This piece carries a rubber fingertip on a friction hinge that the wearer sets by hand.

Requirements, measured from the hinge axis:
- It turns on a 5 mm barrel, clamped with 1000 N between two bronze washers, 8 mm across with a 5.1 mm bore. Both faces rub dry.
- The rubber tip starts at 24 mm and ends at 52 mm. It is glued on and must not pull off.
- At the tip's end it sees up to 33 N in the direction of swing, when the hinge slips, and 20 N from the side, along the hinge axis. It must not stay bent.
- The bare part is seen and touched, so it should be slim and smooth, and it meets sweat.
- 100 a year.

The sideways force decides this piece. I want a strip of 5 x 2 mm, with a row of 2 mm holes that lighten it and let the glue key through under the rubber. At the first hole, 9.5 mm out, 20 N at 52 mm makes 850 N mm. The section there is 3 × 2² / 6 = 2 mm³, less 3% for the rounded outer edges, so the stress is 440 MPa. Soft 420 stainless could stay bent at that, so I harden it to 46 HRC, which also gives the bronze washers a hard face. In the direction of swing the strip stands on edge, and 33 N makes only about 180 MPa.

I laser-cut the outline and the holes, round the edges, then drill and ream the eye to 5.1 mm before hardening. The eye is 10 mm across and flat over 9.4 mm, so the washers lie fully on it, and 2 mm fillets lead into the strip. The strip ends at 38 mm, which puts 14 mm of it and the centres of three of its six holes inside the rubber.

The laser leaves the outer edges square, too sharp for a part that is touched, so I tumble the blanks in abrasive until these edges are round to 0.3 mm. That takes the burr off the holes too. Scale from hardening would rust in sweat, and a polish hardly reaches into the holes, so the stem is hardened in vacuum, where no scale forms. Then it is polished and passivated, before the tip is glued on.

CAD program (CadQuery, mm):

```python
"""Index stem."""

import cadquery as cq

STRIP_T, STRIP_W, STRIP_EYE_D, STRIP_FILLET, STRIP_HOLE, STRIP_FIRST, STRIP_PITCH = 2, 5, 10, 2, 2, 9.5, 5
STEM_L = 38
STEM_EDGE_R = 0.3  # the bare stem is touched
BARREL_D = 5
FRICTION_BORE = BARREL_D + 0.1


def strip_blank(length):
    bar = cq.Workplane("XY").box(length, STRIP_W, STRIP_T, centered=(False, True, False)).edges("|Z").fillet(1)
    eye = cq.Workplane("XY").circle(STRIP_EYE_D / 2).extrude(STRIP_T)
    return eye.union(bar).edges("|Z").edges("<X").fillet(STRIP_FILLET)


def strip_holes(length):
    return [(STRIP_FIRST + k * STRIP_PITCH, 0) for k in range(int((length - STRIP_FIRST - 2.5) / STRIP_PITCH) + 1)]


stem = (
    strip_blank(STEM_L)
    .faces("|Z").edges().fillet(STEM_EDGE_R)  # rounds the outer edges only, so it comes before the holes
    .faces(">Z").workplane(origin=(0, 0, 0))
    .hole(FRICTION_BORE)
    .pushPoints(strip_holes(STEM_L))
    .hole(STRIP_HOLE)
)

result = stem
```
